- Closes the front of an outrunner's bell, places its magnets and joins it to the shaft.
- Datum: the face that bears on the front bearing's 6 mm shim; forward is positive.
- Shaft: 3.99 mm, with a flat for an M3 × 5 set screw centred at +4.1 mm. The propeller's adapter rests on the cap at +6.6 mm.
- Steel ring: 28 mm outside, 26 mm bore with 0.05 mm of paint; its front end lies at +1 mm.
- Fourteen magnets, 4.2 mm wide and 1.4 mm thick, lie against the ring, equally spaced; their front ends are at −3.3 mm.
- Stator inside: 22.3 mm across, coil ends up to −1.5 mm.
- Loads: 0.28 N m and 20 N of thrust toward the bearing.
- Cooling water must pass through. It turns at 4,500 rpm in a lake; 500 a year.

Only 0.37 mm is free between magnets and stator, so the spigot that centres the ring and the bore that fits the shaft are cut in one chucking from 6061 bar. Aluminium also keeps the magnets' flux in the steel ring.

The spigot is 25.84 mm, leaving 0.03 mm a side for glue inside the paint, and 8.3 mm long for a broad bond. Its skirt has fourteen pockets, 4.3 mm wide and 4 mm deep. Each pocket's floor stops a magnet at the right depth, and the fingers between them set the spacing and take the torque.

In front of the skirt is a 2 mm web with six 4 mm water ports, which just fit between the hub and the skirt. The 14 mm hub gives the set screw about 4.6 mm of thread and makes the shaft's bore 6.6 mm long. Its top carries the adapter, so thrust passes straight to the shim. The cap is anodised, with the bore and thread masked to keep their sizes.

The part in CadQuery (millimetres):

```python
"""Rotor cap. z = 0 is the tips of its fingers."""

import cadquery as cq

FLOOR_T = 4
BEARING_BORE = 4
BEARING_FLANGE_T = 0.8
MOTOR_D = 28
BASE_T = 5
SHOULDER_H = 3.3
TUBE_L = 18.4
LEAD_IN = 0.3
BASE_L = BASE_T + SHOULDER_H + TUBE_L
SHEET_T = 0.5
LAMINATIONS = 32
STACK_L = LAMINATIONS * SHEET_T
LINER = 0.2
RING_BORE = 26
RING_COAT = 0.05
SPIGOT_D = RING_BORE - 2 * (RING_COAT + 0.03)  # spigot and magnets are bonded in the coated ring, with 0.03 of glue
MAGNETS, MAGNET_W, MAGNET_T = 14, 4.2, 1.4
ROTOR_BORE = SPIGOT_D - 2 * MAGNET_T
POCKET_W, FINGER_L = MAGNET_W + 0.1, 4  # the fingers of the cap's skirt space the magnets and take their torque
CAP_T, RIM_T, CAP_HUB_D, CAP_HUB_H = 2, 1, 14, 4.6
CAP_PORTS, CAP_PORT_D, CAP_PORT_R = 6, 4, 9.3
SET_SCREW_D = 3
SET_SCREW_DROP = 2.5
SHAFT_D = BEARING_BORE
SHIM_T = 0.3
BASE_Z = FLOOR_T
STACK_Z = BASE_Z + BASE_T + SHOULDER_H + LINER
FRONT_Z = BASE_Z + BASE_L + BEARING_FLANGE_T
CAP_Z = STACK_Z + STACK_L - FINGER_L
SKIRT_L = FRONT_Z + SHIM_T - CAP_Z
SPIGOT_L, CAP_L = SKIRT_L + CAP_T - RIM_T, SKIRT_L + CAP_T + CAP_HUB_H

shaft, inner, spigot, top = SHAFT_D / 2, ROTOR_BORE / 2, SPIGOT_D / 2, SKIRT_L + CAP_T
cap = (
    cq.Workplane("XZ")
    .polyline([
        (shaft, SKIRT_L + LEAD_IN), (shaft + LEAD_IN, SKIRT_L),
        (inner, SKIRT_L),
        (inner, LEAD_IN), (inner + LEAD_IN, 0),
        (spigot - LEAD_IN, 0), (spigot, LEAD_IN),
        (spigot, SPIGOT_L),
        (MOTOR_D / 2, SPIGOT_L),
        (MOTOR_D / 2, top - LEAD_IN), (MOTOR_D / 2 - LEAD_IN, top),
        (CAP_HUB_D / 2, top),
        (CAP_HUB_D / 2, CAP_L - LEAD_IN), (CAP_HUB_D / 2 - LEAD_IN, CAP_L),
        (shaft, CAP_L),
    ])
    .close()
    .revolve(360, (0, 0, 0), (0, 1, 0))
)
# A pocket for each magnet, whose floor is its stop
pockets = (
    cq.Workplane("XY")
    .polarArray(spigot, 0, 360, MAGNETS)
    .rect(4 * MAGNET_T, POCKET_W)
    .extrude(FINGER_L)
)
ports = (
    cq.Workplane("XY")
    .polarArray(CAP_PORT_R, 180 / CAP_PORTS, 360, CAP_PORTS)
    .circle(CAP_PORT_D / 2)
    .extrude(CAP_L)
)
set_screw = (
    cq.Workplane("YZ")
    .center(0, CAP_L - SET_SCREW_DROP)
    .circle(SET_SCREW_D / 2)
    .extrude(CAP_HUB_D)
)

result = cap.cut(pockets).cut(ports).cut(set_screw)
```
